- Lifts one corner of a quadcopter. It turns anticlockwise seen from above and pushes air down.
- Size class: 10 inch diameter, 5 inch pitch, three blades.
- Sits on a flat 13 mm seat round a 5 mm shaft. The shaft stands 16.5 mm above the seat and ends in an M5 thread.
- A flanged lock nut, 11.8 mm across and 6.8 mm high, clamps it from above. The nut needs a flat seat and its full thread.
- The motor's rim is 37 mm across and lies 6 mm below the seat.
- Design loads: 41 N of thrust, and a speed of 15,500 rpm.
- It must balance well, survive light knocks and be cheap to replace.
- 4,000 a year, plus spares.

Thin twisted blades, needed by the thousand and cheap to replace, call for injection moulding. Glass-filled nylon adds stiffness.

The pitch is checked at 95 mm radius: the blade rises 2.9 mm over 13.7 mm, so 2π × 95 × 2.9/13.7 = 126 mm, or 5 inches. Thickness falls from 3.2 mm at the root to 1 mm at the tip. Outside the hub a blade weighs about 4.1 g, centred 54 mm out. At 15,500 rpm it pulls with about 580 N on the 28 mm² where it leaves the hub, or 21 MPa. Bending at peak thrust is still to be tested.

The hub is 16 mm across and 8.5 mm high; with the nut it takes 15.3 of the 16.5 mm of shaft. Six pockets cored from below leave about 1.5 mm of wall towards the bore and the outside, which limits sink marks.

A ring gate fills the three blades evenly. It lies in a pocket 0.8 mm below the nut's seat, so its trimmed stub can't tilt the nut. Blade edges keep a 0.6 mm land for the mould's parting line.

The model, in CadQuery:

```python
"""Propeller CCW."""

import math
import cadquery as cq

BLADES, HUB_D, HUB_H, HUB_BORE, DRAFT = 3, 16, 8.5, 5.1, 1
HUB_POCKETS, HUB_POCKET_D, HUB_POCKET_R, HUB_POCKET_H = 6, 2.4, 5.3, 6  # cored from below
GATE_POCKET_D, GATE_POCKET_H, GATE_SINK = 8, 0.8, 0.5  # the ring gate lies below the nut's seat, and a countersink cuts it off
GATE_Z = HUB_H - GATE_POCKET_H
BLADE_EDGE = 0.6  # land at the leading and trailing edge
BLADE_ROWS = [(4.5, 5, 6.6, -5, 1.6, 3.2, 0.2), (12, 7.2, 7.2, -7.2, 1.2, 3.2, 0.3), (22, 8.8, 7.8, -9.2, 0.7, 2.9, 0.5),
              (35, 9.8, 8, -10.2, 0.6, 2.6, 0.7), (50, 10.2, 8, -9.6, 1, 2.3, 0.8), (65, 10, 7.6, -8.4, 1.9, 2, 0.8),
              (80, 9.4, 6.9, -7, 2.8, 1.8, 0.7), (95, 8, 6.2, -5.7, 3.3, 1.5, 0.6), (108, 6.4, 5.6, -4.8, 3.5, 1.3, 0.4),
              (119, 4.4, 5.1, -4.2, 3.6, 1.1, 0.3), (127, 2.4, 4.7, -3.6, 3.7, 1, 0.2)]
CHORD_STEPS = (0, 0.06, 0.18, 0.35, 0.55, 0.78, 1)
FULLNESS = (0, 0.5, 0.88, 1, 0.84, 0.46, 0)


def blade_line(row, side):
    """Points of a blade section from leading to trailing edge: side 1 its back, -1 its face, 0 its camber line."""
    radius, lead_y, lead_z, trail_y, trail_z, thick, camber = row
    return [cq.Vector(radius, lead_y + (trail_y - lead_y) * s,
                      lead_z + (trail_z - lead_z) * s + 4 * camber * s * (1 - s) + side * (BLADE_EDGE + (thick - BLADE_EDGE) * full) / 2)
            for s, full in zip(CHORD_STEPS, FULLNESS)]


def blade_section(row):
    back, face = blade_line(row, 1), blade_line(row, -1)
    return cq.Wire.assembleEdges([cq.Edge.makeSpline(back, parameters=CHORD_STEPS), cq.Edge.makeLine(back[-1], face[-1]),
                                  cq.Edge.makeSpline(face, parameters=CHORD_STEPS), cq.Edge.makeLine(face[0], back[0])])


def make_propeller_ccw():
    blade = cq.Solid.makeLoft([blade_section(row) for row in BLADE_ROWS])
    blades = cq.Workplane("XY").polarArray(0, 0, 360, BLADES).eachpoint(blade)
    taper = math.tan(math.radians(DRAFT))
    hub = cq.Workplane(obj=cq.Solid.makeCone(HUB_D / 2, HUB_D / 2 - HUB_H * taper / 2, HUB_H))
    # bore, countersink and gate pocket
    bore = (
        cq.Workplane("XZ")
        .polyline([(0, 0), (HUB_BORE / 2 + HUB_H * taper / 2, 0), (HUB_BORE / 2, GATE_Z - GATE_SINK), (HUB_BORE / 2 + GATE_SINK, GATE_Z),
                   (GATE_POCKET_D / 2 - GATE_POCKET_H * taper, GATE_Z), (GATE_POCKET_D / 2, HUB_H), (0, HUB_H)])
        .close()
        .revolve(360, (0, 0, 0), (0, 1, 0))
    )
    pocket = cq.Solid.makeCone(HUB_POCKET_D / 2, HUB_POCKET_D / 2 - HUB_POCKET_H * taper, HUB_POCKET_H)
    pockets = cq.Workplane("XY").polarArray(HUB_POCKET_R, 180 / HUB_POCKETS, 360, HUB_POCKETS).eachpoint(pocket)
    return hub.union(blades).cut(bore).cut(pockets)


result = make_propeller_ccw()
```
